Oil in our underwater drives swells and shrinks with temperature, and must always stay about 0.5 bar above the sea outside. This part separates the two and moves as the oil's volume changes, by at least 4 ml.

It slides in an anodised aluminium bore of 38 mm. Behind it is the lid's inner face, take that as zero; the bore's step stops it 12 mm further in. Sea water enters through the lid. A wave spring, 29 mm outside and 24 inside, stands on the lid and gives 60 N at 7.5 mm height; it is solid at 4 mm. Inside the spring, a nut and screw end, 8.1 mm across at most, stand up to 4.5 mm from the lid. The seal is a 34 x 2 O-ring.

It must not stick after months in warm water. 24 a year.

Only 12 mm of length is free, and 4 ml in a 38 mm bore takes 3.5 mm of stroke. I make the piston 8 mm long, so it moves 4 mm and displaces 4.5 ml.

The spring needs more height than that leaves, so it sits in a recess 30 mm across and 5.5 mm deep. In mid-stroke it is then 7.5 mm high, and 60 N on 1,134 mm² is 0.5 bar. With the piston right back the spring still has 5.5 mm, and the screw's end clears by 1 mm.

The piston is turned from acetal, which can't corrode or scratch the anodised bore. Acetal grows when warm and wet, so the diameter is 37.65 mm, with 0.35 mm of play. The O-ring seals in a groove with a 34.6 mm floor, where its cord is squeezed by 15 %. The 2.5 mm crown only sees the half bar between oil and sea.

The part in build123d (millimetres):

```python
"""Piston, drawn in mid-stroke. The lid's inner face, the brief's zero, lies at z = -68.5 here; z points away from the lid, toward the oil."""

from build123d import *

CAN_BORE = 38
GROOVE_W = 2.7
PISTON_Z = -62.5
PISTON_L = 8
PISTON_RECESS = (30, 5.5)
PISTON_PLAY = 0.35  # room for the acetal to grow when it is warm and wet


def half_section(*points, along=Axis.Z):
    """The sketch of a turned piece, from corners (diameter, place on the axis[, chamfer])."""
    flat = [(z, d / 2) if along == Axis.X else (d / 2, z) for d, z, *_ in points]
    with BuildSketch() as section:
        Polygon(*flat, align=None)
        for spot, point in zip(flat, points):
            if len(point) > 2:
                chamfer(section.vertices().sort_by_distance(spot)[0], point[2])
    return section.sketch if along == Axis.X else Plane.XZ * section.sketch


def groove(land, floor, middle, width):
    """The four corners of a groove, in rising order."""
    return (land, middle - width / 2), (floor, middle - width / 2), (floor, middle + width / 2), (land, middle + width / 2)


SPRING_SEAT = PISTON_Z - PISTON_L / 2 + PISTON_RECESS[1]

land, back, crown = CAN_BORE - PISTON_PLAY, PISTON_Z - PISTON_L / 2, PISTON_Z + PISTON_L / 2
with BuildPart() as part:
    revolve(half_section((0, SPRING_SEAT), (PISTON_RECESS[0], SPRING_SEAT), (PISTON_RECESS[0], back), (land, back, 0.3), *groove(land, CAN_BORE - 3.4, PISTON_Z, GROOVE_W), (land, crown, 0.3), (0, crown)), Axis.Z)

result = part.part
```
